Design the roller that turns a toothed belt round at each end of a telescoping robot arm. It drives nothing; it only guides.

The belt is AT10, 32 mm wide, with its teeth inward: 2.5 mm high, and 1 mm from their roots to the cords. The cords of the two runs must lie 63.7 mm apart. The roller turns on two 6202 bearings (15 × 35 × 11 mm) on a fixed axle. It sits in a fork 42.2 mm wide, with a 1 mm shim at each side. The axle's centre is 35 mm above a flat plate that the roller must not touch.

The belt pulls with up to 1.4 kN in each run, plus its pretension, and the roller reaches 400 rpm. The arm moves, so keep it light. The belt must not wander off. Make 80 a year.

Because it passes no torque, the idler needs no teeth: the belt rides on its tooth tips. Its diameter follows from the cords: 63.66 − 2 × (1 + 2.5) = 56.7 mm.

The width is 40 mm, which with two shims leaves 0.2 mm in the fork. A flange at each end, 68 mm in diameter, keeps the belt on. It clears the plate by 1 mm. The flanges start with a slope, and the track between them is 34 mm wide for the 32 mm belt.

Each end has an 11 mm deep seat, 0.02 mm under the bearing's 35 mm, so the outer rings are held tight. Between the seats a 30 mm bore leaves a shoulder for each bearing. Nearly 11 mm of metal remains between seat and belt.

It is turned from 6061 for low mass, and left bare.

CAD program (build123d, mm):

```python
"""Idler."""

import math
from build123d import *

LEAD_IN = 0.5  # chamfer at the mouth of each bearing seat
BEARING_PRESS = 0.02  # seats in aluminium are N7, and each bearing is also shut in from both sides
BEARING_6202 = (15, 35, 11, 21.4)
BELT_PITCH = 10
BELT_TOOTH, BELT_CORD = (5, 7.3, 2.5), 1  # tip, root, height; from the cords to the land and to the back
BELT_R = 20 * BELT_PITCH / (2 * math.pi)
IDLER_D, IDLER_W, IDLER_FLANGE, IDLER_SHOULDER = 2 * (BELT_R - BELT_CORD - BELT_TOOTH[2]), 40, (68, 3), 30


def outline(corners, mode=Mode.ADD):
    """Draws a closed outline into the open sketch; a corner (x, y, radius) is rounded."""
    face = Face(Wire.make_polygon([corner[:2] for corner in corners]))
    for x, y, *radius in corners:
        if radius and radius[0]:
            face = face.fillet_2d(radius[0], [face.vertices().sort_by_distance((x, y, 0))[0]])
    add(face if face.normal_at().Z > 0 else -face, mode=mode)


def turned(corners, mode=Mode.ADD):
    """Revolves an outline (radius, z) about z into the open part."""
    with BuildSketch(Plane.XZ) as section:
        outline(corners)
    revolve(section.sketch, Axis.Z, mode=mode)


seat, width = BEARING_6202[1] - BEARING_PRESS, BEARING_6202[2]
end, rim = IDLER_W / 2, IDLER_FLANGE[0] / 2
half = [(IDLER_D / 2, end - IDLER_FLANGE[1]), (rim, end - IDLER_FLANGE[1] + 1), (rim, end), (seat / 2 + LEAD_IN, end), (seat / 2, end - LEAD_IN), (seat / 2, end - width), (IDLER_SHOULDER / 2, end - width)]
with BuildPart() as idler:
    turned(half + [(r, -z) for r, z in half[::-1]])

result = idler.part
```
